The lift-out dust bin of a robot cleaner needs a lid that seals under suction and that the owner opens by hand to empty it. From the bin's centre, with y rearward and z = 0 at the top of its sealing bead (121.8 x 73.8 outside, 1.2 wide), a 2 mm sponge gasket is to be squeezed to 1.4 and pushes up with about 13 N; 2 mm pins reach inward at y = 42.3, z = 1.4, from ears at x = ±33 to x = ±17, a lug 20 wide offers a catch face at z = -11.4 behind y = -38.5, and a filter stands from y = 6.5 to 19.5, whose own soft seal, 3 wide, is squeezed under the lid from 3 to 2 and pushes up with about 11 N. The robot's deck leaves an opening of x = ±63.1 and y = ±39.1, with notches to y = -41.1 over x = ±16 and to y = 45.6 over x = ±39, its cover is at z = 6.5, the suction nozzle's top lies under the latch at z = -14.5, and 100,000 bins are made a year.

The gasket lifts the lid with 13 N, and the filter's seal with 11 N at y = 13. The hook bears 80.4 ahead of the pins, so the latch takes (13 x 42.3 + 11 x 29.3) / 80.4 = 11 N and the hinge the other 13 N. A 2 mm plate of injection-moulded ABS, 125 x 77, lies at z = 1.4. A rib 5 deep under it stiffens it inside the bead and is interrupted where the filter stands.

The latch is a tongue 30 wide, moulded on, 1.4 thick at the two ends of its root and 1.1 over the middle 20. Its hook grips 0.7 under the lug, 12.8 below the plate. Opening it strains the root by 3 x 1.4 x 0.7 / (2 x 12.8²) = 0.9%, which ABS takes again and again if the corner is round. A sharp inner corner would about double the strain there and could crack the latch in time, so the corner has a radius of 0.5. The steel that forms the hook comes down through a window in the plate, so the latch needs no slide. A window that reached back to y = -36.4 would leave the gasket without backing over 0.5 of the bead's 1.2, for 20 along the front. This one ends at y = -37.07 under the plate, 0.17 ahead of the bead, which covers the hinge's play of 0.1, and it clears the hook by 0.6.

Two eyes with 2.2 mm bores turn on the pins at the rear. A shallow hollow near the latch gives the thumb a hold, and another takes a label.

The part in CadQuery (millimetres):

```python
"""Bin lid, in the robot's axes: the bin's centre is at y = 20.5, and the top of its bead at z = 64."""

from math import radians, tan
import cadquery as cq

RIB = 2  # inner walls and small housings
DRAFT = 0.6
HEIGHT = 73
GEAR_BORE = 2.2
BIN_W = 121
BIN_L = 73
BIN_Y = 20.5
BIN_CORNER = 9
BIN_FLANGE, BIN_LID_Z, LATCH_W, LATCH_Z, LATCH_T = 2, 65.4, 30, 52.6, 1.2
BIN_HINGE_Y = 62.8
KNUCKLE_R = 2.5
KNUCKLE_X = (26, 32.7)
FILTER_Y = 27
FILTER_T = 13


def slope(angle):
    return tan(radians(angle))


LATCH_Y = BIN_Y - BIN_L / 2 - BIN_FLANGE - 0.2


def block(x0, x1, y0, y1, z0, z1, draft=DRAFT, r=0):
    """The rectangle at z0, drawn to z1 and narrowing by the draft; a negative draft widens it."""
    if draft < 0:
        by = abs(z1 - z0) * slope(-draft)
        return block(x0 - by, x1 + by, y0 - by, y1 + by, z1, z0, -draft, r + by if r else 0)
    sketch = cq.Sketch().rect(x1 - x0, y1 - y0)
    if r:
        sketch = sketch.vertices().fillet(r).reset()
    solid = cq.Workplane("XY").placeSketch(sketch).extrude(abs(z1 - z0), taper=draft)
    if z1 < z0:
        solid = solid.mirror("XY")
    return solid.translate(((x0 + x1) / 2, (y0 + y1) / 2, z0))


def bin_block(grow, z0, z1, draft=DRAFT):
    """A block with the bin's outline, grown by this much."""
    x, y = BIN_W / 2 + grow, BIN_L / 2 + grow
    return block(-x, x, BIN_Y - y, BIN_Y + y, z0, z1, draft, BIN_CORNER + grow)


def bin_hinge_part(xs, d, *bar):
    """An eye of the bin's hinge between two x, on a bar through these (y, z) corners."""
    pin = cq.Workplane("YZ").center(BIN_HINGE_Y, BIN_LID_Z)
    middle = bar[0][1] + 1
    width = block(*xs, BIN_Y, BIN_Y + BIN_L, middle, HEIGHT).union(
        block(*xs, BIN_Y, BIN_Y + BIN_L, middle, LATCH_Z)
    )
    return (
        cq.Workplane("YZ")
        .polyline(bar)
        .close()
        .extrude(BIN_W / 2, both=True)
        .union(pin.circle(KNUCKLE_R).extrude(BIN_W / 2, both=True))
        .cut(pin.circle(d / 2).extrude(BIN_W / 2 + 1, both=True))
        .intersect(width)
    )


def latch_window():
    """The steel that forms the latch's hook comes down through this."""
    return block(-10, 10, LATCH_Y - 0.15, LATCH_Y + 1.5, LATCH_Z, BIN_LID_Z + RIB + 1, -DRAFT)  # ends ahead of the bead, so the gasket is backed


y, top, rear = LATCH_Y, BIN_LID_Z + RIB, BIN_Y + BIN_L / 2

rib = (
    bin_block(-RIB - 1.5, BIN_LID_Z, BIN_LID_Z - 5)
    .cut(bin_block(-RIB - 3, BIN_LID_Z, BIN_LID_Z - 5, -DRAFT))
    .cut(block(-100, 100, FILTER_Y - 2, FILTER_Y + FILTER_T + 2, top, LATCH_Z, -DRAFT))
)

eye = bin_hinge_part(
    KNUCKLE_X, GEAR_BORE, (rear, BIN_LID_Z), (BIN_HINGE_Y, BIN_LID_Z), (BIN_HINGE_Y, top), (rear, top)
)

# rounds the inner corner of the latch's root
root = (
    cq.Workplane("YZ")
    .moveTo(y - 1, BIN_LID_Z + 1)
    .lineTo(y + 1, BIN_LID_Z + 1)
    .lineTo(y + 1, BIN_LID_Z)
    .lineTo(y + 0.5, BIN_LID_Z)
    .tangentArcPoint((y, BIN_LID_Z - 0.5), relative=False)
    .lineTo(y, BIN_LID_Z - 0.6)
    .lineTo(y - 1, BIN_LID_Z - 0.6)
    .close()
    .extrude(LATCH_W / 2, both=True)
)

hook = (
    cq.Workplane("YZ")
    .polyline([
        (y - 0.5, LATCH_Z),
        (y + 0.9, LATCH_Z),
        (y + 0.9, LATCH_Z - 0.6),
        (y - 0.2, LATCH_Z - 2.5),
        (y - 0.5, LATCH_Z - 2.5),
    ])
    .close()
    .extrude(9.5, both=True)
)

lid = (
    bin_block(BIN_FLANGE, BIN_LID_Z, top, 0)
    .union(rib)
    .union(eye)
    .union(eye.mirror("YZ"))
    .union(block(-LATCH_W / 2, LATCH_W / 2, y - LATCH_T - 0.2, y + 3, BIN_LID_Z, top, 0))
    .union(block(-LATCH_W / 2, LATCH_W / 2, y - LATCH_T - 0.2, y, BIN_LID_Z, LATCH_Z - 2.6))
    .union(root)
    .union(hook)
    .cut(latch_window())
    .cut(block(-31, 31, BIN_Y - 12, BIN_Y + 18, top - 0.3, top, 0, 3))  # label seat
    .cut(block(-14, 14, BIN_Y - 33, BIN_Y - 24, top - 0.8, top, 0, 3))  # thumb grip
)

result = lid
```
